- Closes a greased gear case in a window robot and holds the tops of its shafts. Two per robot, 100,000 a year.
- Datum: disc shaft's axis, z 0 at the case's top face.
- Case inside: 50 mm across round the shaft, 40.6 mm across round a 2.5 mm gear pin at (-26.3, -7.4) that ends at z -0.4, and a straight bay along the worm, x -35 to 19.35, y -34.8 to -7.4.
- Upper shaft bush: 11 mm, with two round keys 1.6 mm across on its rim at ±x, flange down, z -7.5 to -1.5. It pushes up with 22 N; gears add 25 N sideways, 45 in a stall.
- Motor: 27.7 mm can, x 24 to 62, axis at y -29, z -7. It sheds 4 W into air moving above and must not shift.
- Worm bearing: 7 mm ring at x -12.5 on that axis, open at the top.
- Screw posts: (54, -49.5), (54, -8.5), (-47, -27), (±36, 20).
- A neighbouring lid begins at y -32, from x -39 to 23.6. Beyond that its edge is a round of 43.5 mm radius about (0, -76), with a 9.2 mm screw ear at (42.5, -53). On one of the two covers lies a battery, from y -6.5 outward.

The upper bush has to line up with one in the case below, and nobody will adjust it. So a spigot 2.4 mm deep enters the case with about 0.05 mm of play a side and places the bush's seat. The piece is moulded in ABS, parted at the underside of a 2 mm plate.

Over the motor the plate rises into a hump that clamps the can between two screws. The plate stops on the case, so the hump's bore of 27.74 mm alone would leave the can 0.04 mm of play. In the two straps beside the screws, x 47 to 50.5 and 55.5 to 59, a flat under the crown therefore lies 0.3 mm below the bore, and the can bends these straps up by 0.3 - 0.04 = 0.26 mm. In a flat strap over the 35 mm free between the posts, that would strain the 2 mm ABS by about 12 x 2 x 0.26 / 35² = 0.5%. An arch is stiffer: with its ends held fast, it would be strained by about 1.5% in bending and 0.3% in tension, 1.8% in all. The posts lean a little and let the ends draw in, so the strain lies between the two. ABS yields at about 2%, so the margin may be thin. A bore 0.3 mm narrower would press at the straps' feet instead, 6 mm from the posts, and strain the plate there by about 2%. Warm ABS relaxes, so the grip weakens with time, but the straps stay on the can. Three slots, about 5 mm wide and 22 long, let the moving air reach the steel. A short finger sits on top of the worm bearing's outer ring and keeps it down in its pocket.

A boss takes the end of the gear pin. Ribs 1 mm high stiffen the plate against the shaft's 22 N and carry the battery, and a fence 12 mm above the case's face stops it from sliding inward.

The part in build123d (millimetres):

```python
"""Drive cover. Closes one gear case and clamps its motor. Its spigot enters the case and so centres the upper bush; its tongue lies under the neighbouring lid.
Drawn in its place at the robot's nose: the brief's datum is at (0, 76, 42) here, with the axes the same way."""

import math
from build123d import *

WALL = 2
DRAFT, LEAD_IN = 0.7, 0.4
DISC_Y = 76
CLEAR_D = 3.2
MODULE = 0.6
STARTS, WORM_TEETH, PINION_TEETH, GEAR_TEETH = 2, 60, 13, 78
WORM_PITCH_D = 6.6
MOTOR_X, MOTOR_Y, MOTOR_Z = 24, 47, 35
MOTOR_D = 27.7
MOTOR_L = 38
MOTOR_SHOULDER_L = 35
HUMP_X = (30, 59)
CLAMP_X = 54
CLAMP_SPAN = 41
HUMP_SLOTS, HUMP_STRAP_W, HUMP_SLOT_L = 3, 3.5, 22
CLAMP_DROP = 0.3  # from the crown of the hump's bore down to the flats that press on the can
BEARING_D = 7
BEARING_W = 3
PIN_D = 2.5
PIN_BOSS_D = 6.2
CLUSTER_TOP_Z = 38
SHAFT_D = 8
COLLAR_TOP_Z = 34
BUSH_D = 11
BUSH_L = 6
FLANGE_T = 1.5
BUSH_KEY_D, BUSH_BOSS_D, SHIM_T = 1.6, 15.2, 0.5
CASE_R, BAY_R, BAY_X, CASE_X, CASE_Y, SPIGOT_Z, SPIGOT_PLAY = 25, 20.3, -35, 19.35, 41.2, 39.6, 0.05
UPPER_BUSH_Z = COLLAR_TOP_Z + SHIM_T
BEARING_X = MOTOR_X - MOTOR_SHOULDER_L - BEARING_W / 2
HELIX = math.degrees(math.asin(STARTS * MODULE / WORM_PITCH_D))
WORM_MODULE = MODULE / math.cos(math.radians(HELIX))  # along the worm, and round its wheel
WORM_WHEEL_R = WORM_MODULE * WORM_TEETH / 2
CENTRES = MODULE * (PINION_TEETH + GEAR_TEETH) / 2
CLUSTER_Y = MOTOR_Y + WORM_PITCH_D / 2 + WORM_WHEEL_R
CLUSTER_X = -math.sqrt(CENTRES**2 - (DISC_Y - CLUSTER_Y) ** 2)
DUCT_TOP_Z = 41
GASKET_GAP = 1
GASKET_LAP = 1
LID_Z = DUCT_TOP_Z + GASKET_GAP
LID_TOP_Z = LID_Z + WALL
DUCT_Y = 39
SEAM_Y = 44
SEAM_GAP = 0.4
GRID_PITCH, GRID_H, RIB_T, EAR_D = 14, 1, 1.2, 9.2
FAN_R = 40
FAN_FLOOR_R = FAN_R + 3.5
PACK_W = 59
PACK_Y = 99
FENCE_W = 13
FENCE_T = 1.4
FENCE_Z = 54
STRAP_X = 36
STRAP_Y = 96
STRAP_W = 10
LOW = (Align.CENTER, Align.CENTER, Align.MIN)
CUT = Mode.SUBTRACT


def lean(height, angle=DRAFT):
    return abs(height) * math.tan(math.radians(angle))


def both(spots):
    """Places at the nose drive, and their twins half a turn round at the tail."""
    return [*spots, *((-x, -y) for x, y in spots)]


DISCS, CLUSTERS = both([(0, DISC_Y)]), both([(CLUSTER_X, CLUSTER_Y)])
STRAP_SCREWS = [(STRAP_X, STRAP_Y), (-STRAP_X, STRAP_Y)]
CASE_SCREWS = [((-47, 49), 43), *zip(STRAP_SCREWS, (209, -70))]  # each with an angle; only the first is used, to turn the neck of its ear
DRIVE_SCREWS = [*((CLAMP_X, MOTOR_Y + s * CLAMP_SPAN / 2) for s in (-1, 1)), *(spot for spot, _ in CASE_SCREWS)]


def boss(spots, d, root, tip, draft=DRAFT, mode=Mode.ADD):
    """Round bosses or cored holes, d across at the tip and wider at the root."""
    ends = sorted([(tip, d / 2), (root, d / 2 + math.copysign(lean(tip - root, draft), draft))])
    with Locations(*[(x, y, ends[0][0]) for x, y in spots]):
        if draft:
            Cone(ends[0][1], ends[1][1], abs(tip - root), align=LOW, mode=mode)
        else:
            Cylinder(d / 2, abs(tip - root), align=LOW, mode=mode)


def lead_in(spots, d, mouth, way, mode=CUT):
    """A chamfer at the mouth of holes that lead up (1) or down (-1)."""
    boss(spots, d - 0.2, mouth, mouth + way * (LEAD_IN + 0.1), 45, mode)


def rib(x0, x1, y0, y1, root, tip, draft=DRAFT):
    """A drafted block, with these sizes at its tip."""
    more = math.copysign(lean(tip - root, draft), draft)
    corners = lambda g, z: [(x0 - g, y0 - g, z), (x1 + g, y0 - g, z), (x1 + g, y1 + g, z), (x0 - g, y1 + g, z)]
    return Solid.make_loft([Wire.make_polygon(corners(more, root)), Wire.make_polygon(corners(0, tip))], ruled=True)


def along_motor(d, x0, x1):
    return Solid.make_cylinder(d / 2, x1 - x0, Plane((x0, MOTOR_Y, MOTOR_Z), z_dir=(1, 0, 0)))


CASE_ROUNDS = [((0, DISC_Y), CASE_R), ((CLUSTER_X, CLUSTER_Y), BAY_R)]
FENCE_Y = (PACK_Y - PACK_W / 2 - 0.3, PACK_Y + PACK_W / 2 + 0.3)


def case_solid(grow, root, tip, draft):
    """The nose drive's gear case: round the output gear, round the worm wheel, and along the worm."""
    with BuildPart() as case:
        for centre, r in CASE_ROUNDS:
            boss([centre], 2 * (r + grow), root, tip, draft)
        add(rib(BAY_X - grow, CASE_X + grow, CASE_Y - grow, CLUSTER_Y, root, tip, draft))
    return case.part


def bush_outline(d, key_d, z):
    """A bush with its two keys, or its seat."""
    with BuildSketch(Plane.XY.offset(z)) as outline:
        Circle(d / 2)
        with PolarLocations(BUSH_D / 2, 2):
            Circle(key_d / 2)
    return outline.sketch


def bush_seats(spots, z):
    with BuildSketch(Plane.XY.offset(z)) as seats:
        with Locations(*spots):
            add(bush_outline(BUSH_D, BUSH_KEY_D + 0.2, 0))
    return seats.sketch


MOTOR_WINDOW = 12.4  # half the width that the covers leave free for a motor's can

root, edge, wing, disc, cluster = LID_TOP_Z - 0.5, SEAM_Y + SEAM_GAP, MOTOR_D / 2 + 3.5, DISCS[:1], CLUSTERS[:1]
pitch = (HUMP_X[1] - HUMP_X[0] - HUMP_STRAP_W) / HUMP_SLOTS
with BuildPart() as hump:
    add(along_motor(MOTOR_D + 2 * WALL, MOTOR_X, MOTOR_X + MOTOR_L))
    add(rib(*HUMP_X, MOTOR_Y - wing, MOTOR_Y + wing, MOTOR_Z + MOTOR_D, LID_TOP_Z, -DRAFT), mode=Mode.INTERSECT)
with BuildPart() as finger:
    add(rib(BEARING_X - 1, BEARING_X + 1, MOTOR_Y - 2, MOTOR_Y + 2, LID_Z + 0.5, MOTOR_Z + 2))
    add(along_motor(BEARING_D, BEARING_X - 2, BEARING_X + 2), mode=CUT)
with BuildPart() as spigot:
    add(case_solid(-SPIGOT_PLAY - lean(LID_Z - SPIGOT_Z, 3), LID_Z, SPIGOT_Z, 3))
    add(case_solid(-1.5, LID_Z + 1, SPIGOT_Z - 1, -0.6), mode=CUT)
    split(bisect_by=Plane.XZ.offset(-edge - 0.5), keep=Keep.BOTTOM)
    add(rib(BAY_X + 0.4, CASE_X - 0.4, DUCT_Y + WALL + GASKET_LAP + SEAM_GAP, edge + 1.2, LID_Z, LID_Z - 1.6))
with BuildPart() as lid:
    with BuildSketch(Plane.XY.offset(LID_Z)):
        for centre, r in CASE_ROUNDS:
            with Locations(centre):
                Circle(r + WALL + 0.4)
        with Locations((BAY_X - WALL - 0.4, edge)):
            Rectangle(MOTOR_X - BAY_X + WALL, CLUSTER_Y - edge, align=Align.MIN)
        with Locations(((CASE_X + HUMP_X[1] + 1) / 2, MOTOR_Y)):
            RectangleRounded(HUMP_X[1] + 1 - CASE_X, 2 * wing, 3)
        with Locations((0, STRAP_Y)):
            SlotCenterToCenter(2 * STRAP_X, STRAP_W)
        with Locations(*DRIVE_SCREWS):
            Circle(EAR_D / 2)
        with Locations(*[Location(spot, way) * Pos(6, 0) for spot, way in CASE_SCREWS[:1]]):
            Rectangle(12, EAR_D - 1)
        with Locations((HUMP_X[0], edge)):
            Rectangle(100, 30, align=Align.MAX, mode=CUT)
        Circle(FAN_FLOOR_R + 2 * SEAM_GAP, mode=CUT)
    extrude(amount=WALL)
    add(hump.part)
    add(along_motor(MOTOR_D + 0.04, HUMP_X[0] - 1, HUMP_X[1] + 2), mode=CUT)
    crown = MOTOR_Z + MOTOR_D / 2 + 0.02
    # one flat, which the last slot parts in two: one for each strap beside the screws
    add(rib(HUMP_X[1] - HUMP_STRAP_W - pitch, HUMP_X[1] - 0.2, MOTOR_Y - 3, MOTOR_Y + 3, crown + 1, crown - CLAMP_DROP, 0))
    for x0, x1 in ((MOTOR_X - SEAM_GAP, HUMP_X[0]), (HUMP_X[1], HUMP_X[1] + 2)):
        add(rib(x0, x1, MOTOR_Y - MOTOR_WINDOW, MOTOR_Y + MOTOR_WINDOW, LID_Z - 1, LID_TOP_Z + 1, 0), mode=CUT)
    for x in (HUMP_X[0] + k * pitch for k in range(HUMP_SLOTS)):  # the fan's exhaust cools the can through these slots
        add(rib(x + HUMP_STRAP_W, x + pitch, MOTOR_Y - HUMP_SLOT_L / 2, MOTOR_Y + HUMP_SLOT_L / 2, MOTOR_Z + MOTOR_D, LID_Z), mode=CUT)
    add([spigot.part, finger.part])
    for s in (-1, 1):
        add(rib(s * GRID_PITCH - RIB_T / 2, s * GRID_PITCH + RIB_T / 2, MOTOR_Y, STRAP_Y + 4, root, LID_TOP_Z + GRID_H))
    for y, right in ((DISC_Y - GRID_PITCH, 22), (DISC_Y, 25)):
        add(rib(BAY_X - 8, right, y - RIB_T / 2, y + RIB_T / 2, root, LID_TOP_Z + GRID_H))
    add(rib(-FENCE_W / 2, FENCE_W / 2, FENCE_Y[0] - FENCE_T, FENCE_Y[0], root, FENCE_Z))
    boss(disc, BUSH_BOSS_D, LID_Z + 0.5, UPPER_BUSH_Z + FLANGE_T)
    extrude(bush_seats(disc, UPPER_BUSH_Z), amount=BUSH_L - 1.3, mode=CUT)
    extrude(bush_seats(disc, UPPER_BUSH_Z + BUSH_L - 1.3), amount=1.5, taper=0.6, mode=CUT)
    boss(disc, SHAFT_D + 2, UPPER_BUSH_Z, LID_Z, draft=2, mode=CUT)
    boss(cluster, PIN_BOSS_D, LID_Z + 0.5, CLUSTER_TOP_Z + 0.3)
    boss(cluster, PIN_D + 0.1, CLUSTER_TOP_Z, LID_Z, draft=0, mode=CUT)
    lead_in(disc, BUSH_D, UPPER_BUSH_Z + FLANGE_T, 1)
    lead_in(cluster, PIN_D + 0.1, CLUSTER_TOP_Z + 0.3, 1)
    boss(DRIVE_SCREWS, CLEAR_D, LID_Z, LID_TOP_Z, draft=0, mode=CUT)

result = lid.part
```
